- Holds two cameras and two lamps, about 2 kg with their brackets, above a cleaning robot. Crews pull it out for transport.
- Datum: the mast's foot, which stands on a ledge in a socket.
- The socket's bore is 19.2 mm and grips the lowest 26 mm. An M6 hand knob presses on the side.
- At the top a cap with the same bore, 24 deep, sits on the mast with its floor 482 above the datum. An M6 set screw holds it.
- The cable runs outside the mast, under ties.
- Worst load: somebody grabs the head and pulls sideways with 100 N, 490 above the datum.
- Outdoors, wet. 300 a year.

A sideways pull at the head bends the mast most where it leaves the socket: 100 N × 464 mm = 46 N m. The bores call for a 19.05 tube, so the wall and the material are what I can choose.

With a 3 mm wall the section modulus is 529 mm³, and the stress is 46,400 / 529 = 88 MPa. Stainless 304 yields above 200, so a rough pull leaves no bend. The head moves about 6 mm under that load: 3.4 from the tube's bending, and 2.8 because the mast leans in the socket, where it has 0.15 of play over 26 mm and the hand knob can't hold it against such a pull.

Stainless also stands up to the knob's point, which bears on the same spot each time the mast goes in, and it has no coating to scrape off in the socket.

The piece is sawn to 482 and passivated. It has no holes, as the knob and the set screw only press on it.

The model, in FreeCAD:

```python
"""Mast."""

import FreeCAD as App
import Part
from FreeCAD import Vector

THIN = 1.9
MAST_D, MAST_WALL, MAST_FOOT, HEAD_TOP = 19.05, 3, 386, 876
MAST_CAP_L = 30
MAST_CAP_BORE = 24

MAST_L = HEAD_TOP - THIN - MAST_CAP_L + MAST_CAP_BORE - MAST_FOOT

mast = Part.makeCylinder(MAST_D / 2, MAST_L)
bore = Part.makeCylinder(MAST_D / 2 - MAST_WALL, 2 * MAST_L, Vector(0, 0, -MAST_L / 2))

result = mast.cut(bore)
Part.show(result)
```
